Join a satellite antenna to the top of its mast on a spraying drone. The mast is a 4 mm carbon rod. The antenna is a round puck, 47 mm in diameter and 28 g, with a flat underside 39 mm across and no screw holes. It stands square to the rod, centred on it.

The puck also contains the compass, so nothing magnetic may be near it. Its lead leaves at the rim and must stay free.

Landings reach 3 g, and the mast is folded by hand every day, often by pulling on the puck. Spray and rinse water run over the joint. We make 500 aircraft a year, with one antenna each.

With no screw holes in the puck, both joints are bonded, and the part has to give each enough area. At 3 g the puck pulls with less than 1 N; the hand that folds the mast is the real load.

ABS is non-magnetic, light and easy to bond. A round part in this number is turned from rod and needs no mould.

The disc is 32 mm in diameter and 2 mm thick. It gives the puck a broad flat bond and stays inside its 39 mm underside, clear of the lead. Behind it, a cone narrows to 8 mm over the part's 12 mm length. It supports the disc near the rod and grips the rod over three times its diameter.

The bore is 4.1 mm, which leaves 0.05 mm all round for glue. It goes right through, so the rod can be set flush with the disc's face.

CAD program (FreeCAD, mm):

```python
"""Antenna seat. Its face for the puck is z = 0."""

import FreeCAD as App
import Part
from FreeCAD import Vector

GLUE_GAP = 0.05
ROD_D = 4
SEAT_DISC_D = 32
SEAT_CONE_L = 12


def seat_profile():
    return [(4, -SEAT_CONE_L), (5, -7), (9, -2.5), (SEAT_DISC_D / 2, -2), (SEAT_DISC_D / 2, 0)]


points = [(0, -SEAT_CONE_L), *seat_profile(), (0, 0), (0, -SEAT_CONE_L)]
profile = Part.Face(Part.makePolygon([Vector(x, 0, z) for x, z in points]))
seat = profile.revolve(Vector(0, 0, 0), Vector(0, 0, 1), 360)
hole = Part.makeCylinder(ROD_D / 2 + GLUE_GAP, 2 * SEAT_CONE_L, Vector(0, 0, -1.5 * SEAT_CONE_L))
seat = seat.cut(hole)

result = seat
Part.show(result)
```
